- Driven wheel under a toy robot's foot, with two on each axle.
- Axle: steel, with a knurled end 1.7 mm across and about 4.6 mm long, beyond a 2 mm shoulder. The wheel must stay on and turn with it.
- Tyre: a soft ring, 5 mm wide, with a relaxed bore of 20.5 mm. It must measure 24 mm across when fitted, with 1.5 mm of that on each side, and must not creep off sideways.
- Room along the axle: 6.2 mm.
- Loads: up to 6.4 N on one wheel when the toy tilts. The axle turns at 123 rpm with 9.8 mN·m, and stalls at 48 mN·m.
- It picks up dust and hair from indoor floors.
- 400,000 a year.

A tyre 1.5 mm thick on a 24 mm wheel sets the rim at 21 mm, which stretches the tyre's bore by 0.5 mm. A ridge, 0.3 mm high, runs round the middle of the rim and bites into the tyre, so that it cannot walk off.

The hub is pressed on, and the knurl must do the driving. If one wheel takes the whole stall torque, 48 / 0.85 = 56 N acts on the flanks of the knurl's ridges. In a bore of 1.68 mm, the ridges of the 1.7 mm knurl would sink in by only 0.01 mm. Some 16 of them, 4.4 mm long, would then bear on 16 × 0.01 × 4.4 = 0.7 mm², at 80 MPa, and ABS yields at about 40 MPa. Moulded 0.02 mm too wide, such a bore would not grip at all. The bore is therefore 1.6 mm. The ridges sink in by 0.05 mm and bear on 3.5 mm², at 16 MPa, or at 20 MPa if the bore comes out 0.02 mm too wide. ABS carries that, and it costs little. The hub is 5.2 mm across, which leaves 1.8 mm of wall against splitting.

A solid disc, 5 mm thick, would sink and cool slowly. Rim and hub are therefore joined by a 1.5 mm web in the middle. Both faces are alike, so the wheel fits either way round, and the mould is a straight pull that parts at the web's middle.

The part in CadQuery (millimetres):

```python
"""Wheel."""

import cadquery as cq

WHEEL_D = 24
WHEEL_WIDE = 5
TYRE = 1.5
AXLE_END = 1.7
HUB_GRIP = 0.1  # the knurl's ridges sink into the bore by half of this


def turned(points):
    """A solid turned about Z from a section with corners (r, z)."""
    return cq.Workplane("XZ").polyline(points).close().revolve(360, (0, 0, 0), (0, 1, 0))


def spoked(d, wide, bore, hub):
    """The section of a wheel: rim, web in the middle, and hub."""
    half = [(bore / 2, wide / 2 - 0.3), (bore / 2 + 0.3, wide / 2), (hub / 2, wide / 2), (hub / 2 + wide / 50, 0.75), (d / 2 - 1.4 - wide / 50, 0.75), (d / 2 - 1.4, wide / 2),
            (d / 2 - 0.4, wide / 2), (d / 2 - wide / 110, wide / 2 - 0.4)]
    return [*half, (d / 2, 0), *((r, -h) for r, h in reversed(half))]


wheel = turned(spoked(WHEEL_D - 2 * TYRE, WHEEL_WIDE, AXLE_END - HUB_GRIP, 5.2))
rim = WHEEL_D / 2 - TYRE
ridge = turned([(rim - 0.2, -0.8), (rim + 0.3, 0), (rim - 0.2, 0.8)])  # a ridge that bites into the tyre

result = wheel.union(ridge)
```
